- One side of a handhold that loops round the top of a delivery robot. Staff push by it and lean on it.
- The same piece must serve left and right.
- Datum: the robot's centre plane is x = 0; the drive axle is y = 0, with y to the rear.
- It lies against the underside of a 6 mm plate that reaches to x = 111. The plate has countersunk 5.5 mm holes at x = 65 and 96, on the lines y = −186.5 and y = 161.5.
- It leaves the body through openings 18 mm wide, centred on those lines.
- Column posts, 20 mm deep, stand under the plate from x = 50 to 90, with their front faces at y = −178 and y = 170. The front cover's rear edge is at y = −195, out to x = 173. The rail runs ahead of the posts and behind that edge.
- Trays below reach x = 195, and the rail should guard their edge. Stay within x = 230.
- Load: 200 N downward anywhere along the side.
- Bare hands, daily disinfectant.
- 300 a year.

Solid bar suits this better than tube: the screws come from above, and a tube wall would hold little thread. A 16 mm bar passes the 18 mm openings with 1 mm each side. The posts and the front cover are closer: it clears them by 0.5 mm before coating.

Its centre line runs at x = 200, so the outside reaches 208 and guards the trays. With 200 N near a corner, one end carries nearly all of it, 104 mm beyond the outer screw. The tapped hole weakens that section to 189 mm³, so the stress is 20,800 / 189 = 110 MPa. Aged 6063 yields at about 170 MPa.

The bar is bent soft in one plane, with radii of 32 mm in front and 86 mm behind, and aged afterwards. The four M5 holes are tapped right through. Turned over, the piece becomes the other side, so one bending program and one drill jig serve both. The ends stop at x = 53, 12 mm past the inner screws. Powder coating gives a wipeable grip.

CAD program (build123d, mm):

```python
"""Rail. One side of the loop, of solid bar, tapped through; the other side is the same piece turned over."""

from build123d import *

SIDES = (1, -1)  # left, right
CUT = Mode.SUBTRACT
POST_D = 20
POST_Y = (-168, 180)
RAIL_D, RAIL_X, RAIL_END_X, RAIL_R, RAIL_HOLE_X = 16, 200, 53, (32, 86), (65, 96)
RAIL_Y = [y - (POST_D + RAIL_D) / 2 - 0.5 for y in POST_Y]
RAIL_HOLES = [(s * x, y) for s in SIDES for y in RAIL_Y for x in RAIL_HOLE_X]


def pierce(openings, plane, reach):
    """Cuts round holes and slots (u, v, size along u, size along v) through the piece being built."""
    with BuildSketch(plane) as sketch:
        for u, v, along_u, along_v in openings:
            with Locations((u, v)):
                if along_u == along_v:
                    Circle(along_u / 2)
                else:
                    SlotOverall(max(along_u, along_v), min(along_u, along_v), rotation=0 if along_u > along_v else 90)
    extrude(sketch.sketch, reach, both=True, mode=CUT)


def holes(d, points):
    return [(u, v, d, d) for u, v in points]


(front, rear), (front_r, rear_r) = RAIL_Y, RAIL_R
with BuildPart() as part:
    with BuildLine() as path:
        Line((RAIL_END_X, front), (RAIL_X - front_r, front))
        CenterArc((RAIL_X - front_r, front + front_r), front_r, -90, 90)
        Line((RAIL_X, front + front_r), (RAIL_X, rear - rear_r))
        CenterArc((RAIL_X - rear_r, rear - rear_r), rear_r, 0, 90)
        Line((RAIL_X - rear_r, rear), (RAIL_END_X, rear))
    with BuildSketch(Plane((RAIL_END_X, front, 0), z_dir=(1, 0, 0))):
        Circle(RAIL_D / 2)
    sweep(path=path.wire())
    pierce(holes(5, [p for p in RAIL_HOLES if p[0] > 0]), Plane.XY, RAIL_D)

result = part.part
```
